Air at up to 6 bar must push this piston 25 mm along a hard-anodised 80 mm bore to open a vacuum valve, against a spring of 900 N shut and 1590 N open. Measured from the shoulder of the 16 mm stem that carries it, the stem continues as a 10 mm neck whose M10 nut thread begins at 9 mm; the spring, 60 mm outside and 95 mm long when fitted, bears on a cover at 105 mm; and a step in the bore, 64 mm inside, lies at 43 mm and has to end the stroke. Air enters on the stem's side and may leak neither past the rim nor along the neck, metal must not rub on the bore, and 30 pistons are needed a year.

Rim, grooves and hole must be concentric for the seal to be squeezed evenly, so the piston is turned from aluminium 6061-T6 bar with all of them cut in one chucking. At 79.6 mm it clears the bore by 0.2 mm all round. An O-ring of 3 mm cord sits on a 75 mm root near the air side and is squeezed 0.5 mm, or 17%. A wider groove behind it holds a PTFE guide ring, which keeps the metal off the bore. The web is 10 mm thick: that gives the spring its 95 mm and lets the nut clamp before its thread ends at 9 mm. A 61 mm recess centres the spring. The rim round it stands 18 mm from the shoulder and meets the bore's step after 25 mm. A recess of 13.2 mm at the stem takes a small O-ring, without which air would escape along the neck.

CAD program (CadQuery, mm):

```python
"""Valve piston."""

import cadquery as cq

STEM_THREAD = 10
STEM_SEAL = (1.6, 2.6)  # the room of an O-ring of 2 round a shaft: deep, long
CYLINDER_BORE = 80
PISTON_LONG = 18
PISTON_WEB = 10
PISTON_PLAY = 0.4
PISTON_SEAL, PISTON_RING = (75, 4.5, 4), (76, 12.5, 5.7)  # grooves: root, middle, width
SPRING_D = 60


def span(middle, size):
    return middle - size / 2, middle + size / 2


def turned(profile):
    """Revolves a profile of (diameter, z)."""
    return (
        cq.Workplane("XZ")
        .polyline([(d / 2, z) for d, z in profile])
        .close()
        .revolve(360, (0, 0, 0), (0, 1, 0))
    )


d, hole, seal, seat = CYLINDER_BORE - PISTON_PLAY, STEM_THREAD + 0.2, STEM_THREAD + 2 * STEM_SEAL[0], SPRING_D + 1
p = turned([(seal, 0), (d, 0), (d, PISTON_LONG), (seat, PISTON_LONG), (seat, PISTON_WEB), (hole, PISTON_WEB), (hole, STEM_SEAL[1]), (seal, STEM_SEAL[1])])
for root, middle, wide in (PISTON_SEAL, PISTON_RING):
    z0, z1 = span(middle, wide)
    p = p.cut(turned([(root, z0), (CYLINDER_BORE, z0), (CYLINDER_BORE, z1), (root, z1)]))

result = p
```
